We need 1,000 walls a year, two for each small bench press. They stand on the base and carry an overhead plate, 130 mm higher, that holds the press cylinder. Measure from the middle of the wall's foot, x forward, z up.

Base and overhead plate each send two M6 screws 15.5 into the wall, at x ±19. A 6 mm dowel, 8 deep, locates each end: at x 0 below, at x -9.5 above. A front plate stands between the two walls, and its play ends 6.5 inward of the screw line; outward there is 6.5 of room, up to a bracket that lies flat on the overhead plate's side and hangs 9.5 down past the top of one wall. A guard screws on in front (x 26.5) with an M5 at z 57.5, and a cover behind (x -26.5) with an M4 at z 30.

The cylinder pulls the overhead plate up. Each wall's share is 1,247 N, acting 76.5 in front of its middle. Dry indoor use.

The wall works in bending: 1,247 × 76.5 = 95 N m. The guard and the cover set its depth at 53. I make it 13 thick, which puts the screw line in the middle, with 3.5 of metal on each side of an M6. Even through the guard's screw hole in the front edge the stress stays under 25 MPa, so plain S235 is enough, milled and chromed.

What matters more is height. Two walls carry one plate, and a difference between them would tilt the cylinder. Both ends are therefore milled in one holding.

The M6 threads are 17.5 deep for screws that reach 15.5. The dowel holes are reamed to 5.98, so that the dowels stay in the wall, and 9 deep. As the upper dowel is off the middle and the lower one isn't, the wall can't be fitted upside down. The upright edges are broken by 0.5.

CAD program (FreeCAD, mm):

```python
"""Side plate."""

import math
import FreeCAD as App
import Part
from FreeCAD import Vector

PITCH = {3: 0.5, 4: 0.7, 5: 0.8, 6: 1, 8: 1.25}  # ISO 261 coarse
DOWEL_DEPTH = 9
DOWEL_PRESS = 5.98
DRILL_POINT, TAP_RUN_OUT, REAM_STOCK, REAM_RUN_OUT = 118, 3, 0.2, 1  # degrees; pitches drilled past a thread; mm under and past a reamed hole
BASE_T = 16
COLUMN_DEPTH = 53
COLUMN_H = 130
PLATE_T = 13
EDGE = 0.5  # edge break
SIDE_SCREW_X = 19
COLUMN_TAP = 17.5
DOWEL_X = (0, -9.5)  # from a side plate's middle, below and above, so that it goes in one way up only
SMALL_TAP = 9  # depth of the cover's thread; the guard's is 1 deeper
COVER_SCREW_Z = (46, 161)
GUARD_SCREW_Z = 73.5
PX = Vector(1, 0, 0)
NX = Vector(-1, 0, 0)
PZ = Vector(0, 0, 1)
NZ = Vector(0, 0, -1)


def blind_hole(shape, places, d, depth, pilot, run_out):
    """Holes of d that end in the drill's point of a deeper pilot hole.

    Each place is a point on the surface and the way out of the material.
    """
    point = pilot / 2 / math.tan(math.radians(DRILL_POINT / 2))
    for origin, way in places:
        inward = way * -1
        tool = Part.makeCylinder(d / 2, depth, origin, inward)
        tool = tool.fuse(Part.makeCylinder(pilot / 2, run_out, origin + inward * depth, inward))
        tool = tool.fuse(Part.makeCone(pilot / 2, 0, point, origin + inward * (depth + run_out), inward))
        shape = shape.cut(tool)
    return shape


def tap(shape, places, d, depth):
    return blind_hole(shape, places, d, depth, d - PITCH[d], TAP_RUN_OUT * PITCH[d])


def ream_for_dowel(shape, places, d, depth=DOWEL_DEPTH):
    return blind_hole(shape, places, d, depth, round(d) - REAM_STOCK, REAM_RUN_OUT)


ends = ((0, NZ), (COLUMN_H, PZ))
plate = Part.makeBox(COLUMN_DEPTH, PLATE_T, COLUMN_H, Vector(-COLUMN_DEPTH / 2, -PLATE_T / 2, 0))
plate = plate.makeChamfer(EDGE, [e for e in plate.Edges if e.BoundBox.ZLength > COLUMN_H / 2])
plate = tap(plate, [(Vector(i * SIDE_SCREW_X, 0, z), way) for i in (-1, 1) for z, way in ends], 6, COLUMN_TAP)
plate = ream_for_dowel(plate, [(Vector(x, 0, z), way) for x, (z, way) in zip(DOWEL_X, ends)], DOWEL_PRESS)
plate = tap(plate, [(Vector(COLUMN_DEPTH / 2, 0, GUARD_SCREW_Z - BASE_T), PX)], 5, SMALL_TAP + 1)
plate = tap(plate, [(Vector(-COLUMN_DEPTH / 2, 0, COVER_SCREW_Z[0] - BASE_T), NX)], 4, SMALL_TAP)

result = plate
Part.show(result)
```
